Eight shielded cables enter a patch panel side by side, their shields folded back over the jackets. Spring clamps press them down on this part, which carries the shields' earth to the panel's steel shelf. Positions are from the middle of the row, in mm.

- Cables at ±8.5, ±25.5, ±42.5 and ±59.5, each 6 to 8 across, pressed with 10 to 50 N.
- M3 threads in the shelf at ±17 and ±51 for the clamps' screws, which pass through this part, and at ±34 to fix it.
- The shelf's flat starts 5.4 in front of the row, and a cover's wall stands 6 behind it.
- The next group of cables is centred 141 away.
- Each shield needs a sure contact that a slight pull on the cable does not break.
- 60,000 a year.

A flat strip of 0.4 mm brass C260, tinned, gives the shields a cleaner contact than zinced steel and bends to lie flat on the shelf. It is pierced, dimpled and blanked in one die.

At 128 mm long it runs 4.5 mm past the outer cables' centres, and it ends 13 mm short of the next group's strip. Its 8 mm width fits on the flat of the shelf.

Under each cable a dimple 0.7 mm high, with a 2 mm top, presses into the shield. The clamp's force is thus concentrated on a small spot, and the cable is keyed against sliding.

Six 3.4 mm holes match the M3 threads. Four let the clamps' screws through and two fix the strip, so it stays in place when a clamp is loosened. About 5 mm of metal is left between a hole and the nearest dimple.

The model, in FreeCAD:

```python
"""Ground strip."""

import FreeCAD as App
import Part
from FreeCAD import Vector

PORT_PITCH = 17
PORT_X = [(n - 3.5) * PORT_PITCH for n in range(8)]
PAIR_X = [(n - 1.5) * 2 * PORT_PITCH for n in range(4)]
STRIP_T = 0.4
STRIP_L = 128
STRIP_W = 8
DIMPLE_D = 2
DIMPLE_H = 0.7
STRIP_SCREWS, M3_HOLE = [-2 * PORT_PITCH, 2 * PORT_PITCH], 3.4

strip = Part.makeBox(STRIP_L, STRIP_W, STRIP_T, Vector(-STRIP_L / 2, -STRIP_W / 2, 0))
strip = strip.makeFillet(1, [e for e in strip.Edges if e.BoundBox.ZLength > STRIP_T / 2])
holes = [
    Part.makeCylinder(M3_HOLE / 2, STRIP_T + 2, Vector(x, 0, -1))
    for x in PAIR_X + STRIP_SCREWS
]
strip = strip.cut(holes)

# a dimple bites into each cable's shield
dimples = [
    Part.makeCone(DIMPLE_D / 2 + DIMPLE_H, DIMPLE_D / 2, DIMPLE_H, Vector(x, 0, 0))
    for x in PORT_X
]
strip = strip.multiFuse([d.translated(Vector(0, 0, STRIP_T)) for d in dimples])
strip = strip.cut(dimples).removeSplitter()

result = strip
Part.show(result)
```
